Six arms of a drone fold by up to 149° about near-upright pins. You design the hinge's outer half. Measure from the split, on the arm's axis.

- Pin: 5 mm, 22 mm long, 12 mm toward the folding side. It turns in the inner half.
- Inner half: two lugs of 5 mm radius round the pin, from 6.6 to 10.9 mm above and below the axis.
- Lock sleeve: bore 38.2 mm, narrowing at 45° from 20 mm out to 35.2 mm, with an O-ring behind. It pulls the split shut, and slides outward over your part to open.
- Arm: 30 mm tube starting at 15 mm, with 3.3 mm rivet holes at 38 mm, on the folding side and opposite.
- Leads: a 14 mm way, 7.5 mm off the axis, away from the pin.

Locked, it carries 146 N m of upward bending; unlocked, 13 N m from the arm's weight. It works in rain. 360 a year.

Bending sets the metal, and nearly every face is round, so it is turned from 7075-T6 and then milled for the hinge.

The 38.1 mm barrel ends in a 45° shoulder, which centres the sleeve and cannot wedge. Behind it a 35 mm socket takes the tube in a 30.35 mm bore, 35 mm deep, with room for glue. Its section there sees 146,000 / 1,829 mm³ = 80 MPa. The rivets' seats are countersunk, so the sleeve slides over them.

One lug, 13 mm high, fits between the other half's two with 0.1 mm play each side. It alone carries the unlocked arm, so it fills that gap. Pockets 9.5 mm deep take the other lugs; beyond 13 mm above and below the axis the faces butt right up to the pivot. The flank on the folding side is relieved by 15.5°, half of what 149° leaves of a full half turn. The pin is bonded in a 5.03 mm hole. The leads' way is rounded by 1.5 mm at the split. Its other mouth, at the socket's floor, would chafe the leads if it were left sharp, so it is rounded by 0.5 mm; the socket's wall, 0.7 mm away, leaves room for little more.

CAD program (OpenSCAD, mm):

```openscad
// Knuckle.

$fn = 96;
eps = 0.01;

LEAD_IN = 0.5;
BARREL_D = 38.1;
PIVOT_Y = 12;
PIVOT_BORE = 5.03;  // free in the fork; retaining compound holds it in the knuckle
PIVOT_SPOT_D = 6;
PIVOT_SPOT_Z = 10.5;
LUG_R = 5;
LUG_ROOT_R = 5.5;
HINGE_STOCK = LUG_R + 1;  // turned beyond the split, for the lugs
LUG_W = 13;
FORK_LUG_Z = 10.9;  // the outer faces of the fork's lugs
CHEEK_Z = 13;  // above and below the lugs the halves butt right up to the pivot
NOTCH_Y = 1.5;
NOTCH_DEPTH = 9.5;
NOTCH_R = 3.2;
FOLD_MOST = 149;  // the relieved flanks meet here
WAY_D = 14;  // passage for the leads
WAY_Y = -7.5;
WAY_MOUTH_R = 1.5;
WAY_FLOOR_R = 0.5;  // its other mouth, at the socket's floor, lies close to the socket's wall
SHOULDER_X = 20;  // the knuckle's shoulder, at 45 degrees: it centres the sleeve and cannot wedge
SOCKET_D = 35;
SOCKET_END = 50;
SOCKET_TIP_D = 33.5;
SOCKET_TAPER = 8;
SOCKET_BORE = 30.35;
SOCKET_FLOOR = 15;
RIVET_D = 3.2;
RIVET_HOLE = 3.3;
RIVET_HEAD = 6.7;
SOCKET_RIVET_X = 38;
RIVET_SEAT = 17.1;  // in the socket their heads lie under the sleeve's way
RIVET_SINK = 1;
TUBE_D = 30;

RELIEF_ANGLE = (180 - FOLD_MOST) / 2;

function on_shoulder(d) = [d / 2, SHOULDER_X + (BARREL_D - d) / 2];

function arc(centre, r, from, to, steps = 24) =
    [for (i = [0:steps]) let (a = from + (to - from) * i / steps)
        centre + r * [cos(a), sin(a)]];

// Turns a section of (radius, x) about x.
module turned_along_x(section) {
    rotate([0, 90, 0])
        rotate_extrude()
            polygon(section);
}

module knuckle_blank() {
    turned_along_x([
        [BARREL_D / 2, -HINGE_STOCK],
        on_shoulder(BARREL_D),
        on_shoulder(SOCKET_D),
        [SOCKET_D / 2, SOCKET_END - SOCKET_TAPER],
        [SOCKET_TIP_D / 2, SOCKET_END],
        [SOCKET_BORE / 2 + LEAD_IN, SOCKET_END],
        [SOCKET_BORE / 2, SOCKET_END - LEAD_IN],
        [SOCKET_BORE / 2, SOCKET_FLOOR],
        [0, SOCKET_FLOOR],
        [0, -HINGE_STOCK]
    ]);
}

// The hinge's face and its relieved flank, seen along the pin.
module hinge_face() {
    far = 2 * SOCKET_END;
    polygon([
        [0, -BARREL_D],
        [far, -BARREL_D],
        [far, PIVOT_Y + far * tan(RELIEF_ANGLE)],
        [0, PIVOT_Y]
    ]);
}

// The same with its lug, filleted at the roots.
module hinge_lug() {
    offset(r = -LUG_ROOT_R)
        offset(delta = LUG_ROOT_R)
            union() {
                hinge_face();
                translate([0, PIVOT_Y])
                    circle(LUG_R);
            }
}

module hinge_outline() {
    linear_extrude(2 * BARREL_D, center = true)
        hinge_face();
    linear_extrude(2 * FORK_LUG_Z, center = true)
        hinge_lug();
}

module pivot() {
    translate([0, PIVOT_Y, 0]) {
        cylinder(d = PIVOT_BORE, h = 2 * BARREL_D, center = true);
        for (side = [0, 1])
            mirror([0, 0, side])
                translate([0, 0, PIVOT_SPOT_Z])
                    cylinder(d = PIVOT_SPOT_D, h = BARREL_D);
    }
}

module notches() {
    for (low = [LUG_W / 2, -CHEEK_Z])
        translate([NOTCH_DEPTH - 3 * LUG_R, NOTCH_Y, low])
            rotate([90, 0, 90])
                linear_extrude(3 * LUG_R)
                    offset(r = NOTCH_R)
                        offset(delta = -NOTCH_R)
                            square([BARREL_D, CHEEK_Z - LUG_W / 2]);
}

// The passage for the leads, with both mouths rounded.
module way() {
    r = WAY_D / 2;
    translate([0, WAY_Y, 0])
        turned_along_x(concat(
            [[0, -eps], [r + WAY_MOUTH_R, -eps]],
            arc([r + WAY_MOUTH_R, WAY_MOUTH_R], WAY_MOUTH_R, 270, 180),
            arc([r + WAY_FLOOR_R, SOCKET_FLOOR - WAY_FLOOR_R], WAY_FLOOR_R, 180, 90),
            [[r + WAY_FLOOR_R, SOCKET_FLOOR + eps], [0, SOCKET_FLOOR + eps]]
        ));
}

// Two rivets on the sides of the fold, where the thrust bends the arm least.
module rivets() {
    for (turn = [-90, 90])
        translate([SOCKET_RIVET_X, 0, 0])
            rotate([turn, 0, 0])
                translate([0, 0, RIVET_SEAT]) {
                    cylinder(d = RIVET_HOLE, h = TUBE_D / 2, center = true);
                    translate([0, 0, -RIVET_SINK])
                        cylinder(d1 = RIVET_D, d2 = 2 * RIVET_HEAD - RIVET_D, h = 2 * RIVET_SINK);  // 120 degrees
                }
}

difference() {
    intersection() {
        knuckle_blank();
        hinge_outline();
    }
    pivot();
    notches();
    way();
    rivets();
}
```
